- Travels on an M8 steering screw and pushes a forked lever. One per year.
- Datum: screw axis. Guide rods of 6 mm run parallel to it, 20 mm to each side, and stop the part from turning.
- Lever: two slots 6.1 mm wide, from 14.5 to 19 mm above and below the axis. They must be pushed equally.
- Position sensor: a 4 mm upright lever, 13.5 mm outboard, ends 4 mm below the axis and must follow without play. It is reached from the outboard side.
- Limit switches: sense a 6 × 2 mm magnet 24 mm outboard, facing down. Sensor and switches lie 14 mm or more below the axis.
- Travel: at least 11 mm each way between stops 25.3 mm from mid travel.
- The lever's root comes within 28 mm of the axis on the inboard side.
- Thrust up to 870 N; stainless screw; snow, melt water, −40 °C.

A stainless screw running wet wants a bronze nut, so this is phosphor bronze, milled in outline and tapped M8 right through. Its 26 mm length gives about 20 turns of thread. At 870 N the flanks carry under 3 MPa. The length also leaves 12.3 mm of travel each way.

The core is 16 mm wide and 26 mm high. A 6 mm deep hole in its top and another in its bottom each take a 6 mm pin for the lever's slots. The two pushes balance about the screw.

A wing on each side has a 6.1 mm hole for its guide rod. The inboard wing is only 10 mm high and stops at 25 mm, clear of the lever's root. The outboard wing reaches down to the core's underside and carries the sensing parts: a 4.1 mm hole for the sensor's lever and a shallow pocket for the magnet. An M3 set screw from the outboard face grips the lever, so it follows without play. The pins are 0.05 mm loose in their holes and the magnet 0.1 mm in its pocket, so all three are bonded in with retaining compound; dry, the lower pin and the magnet would drop out.

CAD program (CadQuery, mm):

```python
"""Steering nut. A wing to each guide rod; the outboard one carries the potentiometer's lever and the limit switches' magnet."""

import cadquery as cq

CLEAR = {2.5: 2.9, 3: 3.4, 4: 4.5, 5: 5.5, 8: 8.4, 12: 12.4, 16: 16.4}
LEAD_D = 8
NUT_L, NUT_CORE, NUT_WING, NUT_X, NUT_FILLET, NUT_GUIDE_D = 26, (16, 26), 5, (-25, 29), 3.5, 6.1
PIN_HOLE, SLIDER_HOLE, MAGNET_HOLE = (6.05, 6), (4.1, 9.5), (6.1, 2)  # across, deep
SLIDER_SCREW_Z = -6.5
SLIDER_SCREW_WAY = 6
GUIDE_PITCH = 40
POT_X = 13.5
LIMIT_X = 24


def facing(origin, way):
    """A plane whose normal points along way."""
    return cq.Plane(origin=origin, xDir=(0, 1, 0), normal=way)


def blind_hole(seat, d, depth):
    """A blind hole with its drill point, from the seat inward."""
    hole = (
        cq.Workplane("XZ")
        .polyline([(0, 0), (0, -depth - 0.3 * d), (d / 2, -depth), (d / 2, 0)])
        .close()
        .revolve(360, (0, 0, 0), (0, 1, 0))
    )
    return cq.Workplane(obj=hole.val().moved(cq.Location(seat)))


NUT_UNDER = NUT_CORE[1] / 2
SLIDER_SCREW_SEAT = facing((NUT_X[1], 0, SLIDER_SCREW_Z), (1, 0, 0))

core_x = NUT_CORE[0] / 2
nut = (
    cq.Workplane("XZ")
    .polyline([
        (-core_x, NUT_UNDER),
        (core_x, NUT_UNDER),
        (core_x, NUT_WING),
        (NUT_X[1], NUT_WING),
        (NUT_X[1], -NUT_UNDER),
        (-core_x, -NUT_UNDER),
        (-core_x, -NUT_WING),
        (NUT_X[0], -NUT_WING),
        (NUT_X[0], NUT_WING),
        (-core_x, NUT_WING),
    ])
    .close()
    .extrude(NUT_L / 2, both=True)
    .edges("|Y")
    .filter(lambda e: abs(abs(e.Center().x) - core_x) + abs(abs(e.Center().z) - NUT_WING) < 0.1)
    .fillet(NUT_FILLET)
)

nut = nut.cut(cq.Workplane("XZ").circle(LEAD_D / 2).extrude(NUT_L, both=True))
nut = nut.cut(
    cq.Workplane("XZ")
    .pushPoints([(-GUIDE_PITCH / 2, 0), (GUIDE_PITCH / 2, 0)])
    .circle(NUT_GUIDE_D / 2)
    .extrude(NUT_L, both=True)
)

nut = nut.cut(blind_hole(facing((0, 0, NUT_UNDER), (0, 0, 1)), *PIN_HOLE))
for x, size in ((0, PIN_HOLE), (POT_X, SLIDER_HOLE), (LIMIT_X, MAGNET_HOLE)):
    nut = nut.cut(blind_hole(facing((x, 0, -NUT_UNDER), (0, 0, -1)), *size))

nut = nut.cut(blind_hole(SLIDER_SCREW_SEAT, CLEAR[3], SLIDER_SCREW_WAY))
nut = nut.cut(cq.Workplane(SLIDER_SCREW_SEAT).circle(1.5).extrude(-(NUT_X[1] - POT_X)))

result = nut
```
